- A hand-turned M5 screw passes down through a drone's wing and holds a motor boom beneath. This part carries the screw's clamping force through the wing, which is too soft to take it.
- Wing thickness at the screw: about 30.2 mm, from a flat underside. The top rises rearward, to about 30.8 mm under the rear edge of the screw's head.
- Screw head: 13 mm across, on top. The boom's saddle bears from below.
- A wooden block inside the wing locates the part. The block's edge is 8.3 mm behind the screw's axis.
- Clamping force: about 1 kN. The screw is removed after every outing.
- Open to rain. 80 a year.

To keep the clamping force off the wing, the bush must be longer than the wing is thick. At 31 mm it stands about 0.8 mm proud at its axis, and the head's rear edge still clears the rising skin by about 0.2 mm, so the screw head lands on metal. There is no length to spare.

The outside is 9 mm. In a hole with room for glue that leaves 3.7 mm of wood to the block's edge. The 5.5 mm bore lets the M5 screw drop through freely.

After the end chamfers about 29 mm² bears at each end, so 1 kN gives 34 MPa. Aluminium 6061 carries that easily and stays light, and its natural oxide protects it from the weather.

It is a plain round part, turned and drilled from bar in one go. The 0.4 mm chamfers help it into the glued hole.

CAD program (CadQuery, mm):

```python
"""Front bush."""

import cadquery as cq

M5_CLEAR = 5.5
BUSH_D = 9
BUSH_LENGTHS = (31, 21.5)
BUSH_CHAMFER = 0.4


def bush(length):
    return (
        cq.Workplane("XY")
        .circle(BUSH_D / 2)
        .extrude(length)
        .faces("<Z or >Z")
        .edges()
        .chamfer(BUSH_CHAMFER)
        .faces(">Z")
        .workplane()
        .hole(M5_CLEAR)
    )


def make_front_bush():
    return bush(BUSH_LENGTHS[0])


result = make_front_bush()
```
